Second shaft of a toy gearbox: this part takes the drive from a worm and hands it on to a larger spur gear.

Datum: the axis of a fixed steel pin, 2 mm across; z along it.

- Worm: acetal, one start, module 0.5, 5 mm pitch diameter. Its axis crosses at right angles, 6.5 mm away, at z = 0. Reduction here 16:1.
- Next gear: acetal, 30 teeth, module 0.5, profile shift -0.3, on an axis 10.5 mm away. Its teeth fill z = 3.6 to 6.4. Below them it carries a pinion with a tip diameter of 10 mm. Reduction here 2.5:1.
- Thrust faces of the housing at z = -2.2 and 6.8.
- About 440 rpm; torque about 10 N mm when the motor stalls.
- Greased for life, no maintenance.
- Make 100,000 a year, in a mould without side action.

Both ratios fix the tooth counts: 16 for the worm and 30 / 2.5 = 12 for the spur gear. The two rows are one moulding, so no joint has to carry torque between them. PA6 runs against acetal in both meshes, an unlike pair that wears less than two parts of the same plastic.

The 16-tooth row runs from z = -2 to 2.2, over the worm. Its teeth are straight. The worm's thread leans only about 6°, and straight teeth let the mould open along the axis; the price is a small contact patch, acceptable at this torque. The row ends 1.4 mm short of the 30-tooth gear, which would otherwise foul it.

The 12-tooth row reaches z = 6.6. A profile shift of +0.3 keeps its roots from undercut and matches the mating gear's -0.3, so the centres stay at 10.5 mm.

The bore is 2.2 mm, and the length leaves 0.4 mm of end play.

The model, in CadQuery:

```python
"""Worm wheel."""

import math
import cadquery as cq

PLAY = 0.2  # running clearance of the bore on its pin, across the diameter
LEAD = 0.3  # lead-in chamfers
BOX_M = 0.5
WHEEL_Z = 16
WHEEL_PINION_Z = 12
BOX_SHIFT = 0.3  # profile shift of the first spur stage
PRESSURE = 20
BACKLASH = 0.2  # of a pair, in modules
WHEEL_SPAN = (-2, 2.2, 6.6)  # along z from the worm's axis: straight-toothed worm wheel, then its pinion
GEAR_PIN_D = 2


def xy(r, degrees):
    return r * math.cos(math.radians(degrees)), r * math.sin(math.radians(degrees))


def gear_outline(plane, module, teeth, shift=0):
    """Involute teeth with their share of the backlash; one tooth points along +x."""
    pitch = module * teeth / 2
    base = pitch * math.cos(math.radians(PRESSURE))
    tip, root = pitch + module * (1 + shift), pitch - module * (1.25 - shift)
    low = max(base, root)

    def involute(r):
        pressure = math.acos(base / r)
        return math.tan(pressure) - pressure

    def flank(r):
        thickness = module * (math.pi / 2 + 2 * shift * math.tan(math.radians(PRESSURE)) - BACKLASH / 2)
        return math.degrees(thickness / (2 * pitch) + involute(pitch) - involute(max(r, low)))

    step = 360 / teeth
    outline = plane.moveTo(*xy(root, -flank(root)))
    for k in range(teeth):
        mid = k * step
        outline = (
            outline
            .threePointArc(xy(pitch, mid - flank(pitch)), xy(tip, mid - flank(tip)))
            .threePointArc(xy(tip, mid), xy(tip, mid + flank(tip)))
            .threePointArc(xy(pitch, mid + flank(pitch)), xy(root, mid + flank(root)))
            .threePointArc(xy(root, mid + step / 2), xy(root, mid + step - flank(root)))
        )
    return outline.close()


def toothed(module, teeth, start, end, shift=0):
    plane = cq.Workplane("XY", origin=(0, 0, start))
    return gear_outline(plane, module, teeth, shift).extrude(end - start)


first = WHEEL_Z
second = WHEEL_PINION_Z
span = WHEEL_SPAN
shift = BOX_SHIFT

bore = GEAR_PIN_D + PLAY
reach = bore / 2 + LEAD

gear = (
    toothed(BOX_M, first, span[0], span[1])
    .union(toothed(BOX_M, second, span[1], span[2], shift))
    .faces(">Z").workplane(origin=(0, 0, 0))
    .hole(bore)
)

# lead-in at both mouths of the bore
gear = (
    gear.edges("%CIRCLE")
    .edges(cq.selectors.BoxSelector(
        (-reach, -reach, span[0] - 1), (reach, reach, span[2] + 1), boundingbox=True
    ))
    .chamfer(LEAD)
)

result = gear
```
